This shaft carries the pointer of a pressure gauge. Heights are from the front face of the movement's rear plate.

- Bearings: a 2.0 mm hole in the rear plate and one of up to 2.5 mm in the front plate, whose back is at 8.8 mm. Both plates are 1.6 mm brass. The front plate goes on last, over the shaft.
- Drive: a sector of module 0.3, 168 teeth to the full circle, shift -0.3, 27.3 mm away, at 4.6 to 6.2 mm. The ratio is 12:1.
- A hairspring collet, 3.0 mm bore and 2.9 mm long, is pressed on from the rear; its front end belongs at 3.9 mm.
- The pointer hub has a 1:20 taper bore, 2.4 mm at its mouth, at 11.4 mm. It must hold by itself and come off with a puller.

Torque stays below 0.5 N mm. No oil; -40 to +60 °C. Make 20,000 a year.

Twelve to one against 168 teeth gives 14 teeth. So few would be undercut, so the profile is shifted by +0.3. The toothed part is 4.98 mm across and 3 mm long, 0.7 mm beyond the sector on each side.

Nickel silver runs dry in brass and hobs cleanly. The shaft in front of the teeth is 3.4 mm, thinner than their roots, so the hob runs out freely. The collet's seat behind them is 3.025 mm with a 2.96 mm pilot, and the pinion's back face is its stop.

The rear pivot is 1.96 mm, for low friction. The front journal is 2.46 mm, because the taper must pass through the same hole. From there the shaft narrows at 1:20. It is 2.42 mm at the hub's mouth, 0.02 mm tight, and locks by friction.

Pivots and taper are turned in one chucking, so the pointer runs true.

CAD program (FreeCAD, mm):

```python
"""Pinion shaft, pointer end up. Its z = 0 is the rear face of the rear plate, 1.6 mm behind the brief's datum.

The constants for heights count from the gauge's back, 22 mm (STEP_Z) behind that face.
"""

import FreeCAD as App
import Part
from FreeCAD import Vector
from math import acos, cos, pi, radians, sin, tan


def polar(radius, angle):
    return Vector(radius * cos(angle), radius * sin(angle), 0)


STEP_Z = 22
MODULE, SHIFT, BACKLASH = 0.3, 0.3, 0.03
PINION_TEETH = 14
PINION_D = MODULE * (PINION_TEETH + 2 + 2 * SHIFT)
PINION_Z = 27.5
PINION_L = 3
PLATE_T = 1.6
PLATE_GAP = 8.8
BASE_TOP = STEP_Z + PLATE_T
TOP_PLATE_Z = BASE_TOP + PLATE_GAP
PIVOT_D, JOURNAL_D, SEAT_D = 2, 2.5, 3
PLAY, END_PLAY, TIGHT = 0.04, 0.1, 0.025
TAPER, TAPER_L, TAPER_SPARE = 1 / 20, 4.3, 0.8  # the pointer's seat: it is pulled and tapped on again to set zero
HUB_Z = 35
LOW_SHOULDER, HIGH_SHOULDER = BASE_TOP + END_PLAY, TOP_PLATE_Z - END_PLAY
PIVOT = (PIVOT_D - PLAY, PLATE_T + END_PLAY)
PILOT = (SEAT_D - PLAY, 0.9)  # leads the collet onto its press seat
PINION_SHAFT = [PIVOT, PILOT, (SEAT_D + TIGHT, PINION_Z - PILOT[1] - LOW_SHOULDER), (PINION_D, PINION_L), (3.4, HIGH_SHOULDER - PINION_Z - PINION_L),
                (JOURNAL_D - PLAY, HUB_Z - TAPER_SPARE - HIGH_SHOULDER), (JOURNAL_D - PLAY, TAPER_L)]
LEAD = 0.2  # chamfer on turned ends


def stepped(steps, z=0, lead=0, taper=0):
    """A round piece of (diameter, length) steps from z upward; the last narrows by taper, and both ends are chamfered by lead."""
    outline = [(0, z)]
    for d, length in steps:
        outline += [(d / 2, z), (d / 2, z + length)]
        z += length
    outline[-1] = ((d - taper * length) / 2, z)
    points = [Vector(0, r, h) for r, h in dict.fromkeys(outline)] + [Vector(0, 0, z)]
    profile = Part.Face(Part.makePolygon(points + points[:1]))
    piece = profile.revolve(Vector(0, 0, 0), Vector(0, 0, 1), 360)
    if lead:
        rims = sorted(piece.Edges, key=lambda e: e.CenterOfMass.z)
        piece = piece.makeChamfer(lead, [rims[0], rims[-1]])
    return piece


def tooth_gap(teeth, shift):
    """One gap of a 20 degree involute gear, centred on +x."""
    pitch_r, pressure = MODULE * teeth / 2, radians(20)
    base, root, top = pitch_r * cos(pressure), pitch_r + MODULE * (shift - 1.25), pitch_r + MODULE * (shift + 1.05)
    at_base = (pi / 2 - 2 * shift * tan(pressure) + BACKLASH / MODULE) / teeth - tan(pressure) + pressure
    low = max(base, root)
    flank = [polar(r, at_base + tan(acos(base / r)) - acos(base / r)) for r in (low, (low + top) / 2, top)]
    mirrored = [Vector(p.x, -p.y, 0) for p in flank]
    bottom = [mirrored[0], Vector(root, 0, 0), flank[0]]
    if root < base:
        bottom[1:2] = [mirrored[0] * (root / base), Vector(root, 0, 0), flank[0] * (root / base)]
    edges = Part.makePolygon(bottom).Edges
    edges.append(Part.Arc(*flank).toShape())
    edges += Part.makePolygon([flank[2], Vector(top + MODULE, 0, 0), mirrored[2]]).Edges
    edges.append(Part.Arc(*reversed(mirrored)).toShape())
    return Part.Face(Part.Wire(edges))


gap = tooth_gap(PINION_TEETH, SHIFT).extrude(Vector(0, 0, PINION_L))
gap.translate(Vector(0, 0, PINION_Z - STEP_Z))
gaps = [gap.rotated(Vector(0, 0, 0), Vector(0, 0, 1), (i + 0.5) * 360 / PINION_TEETH) for i in range(PINION_TEETH)]
shaft = stepped(PINION_SHAFT, lead=LEAD, taper=TAPER).cut(gaps)

result = shaft
Part.show(result)
```
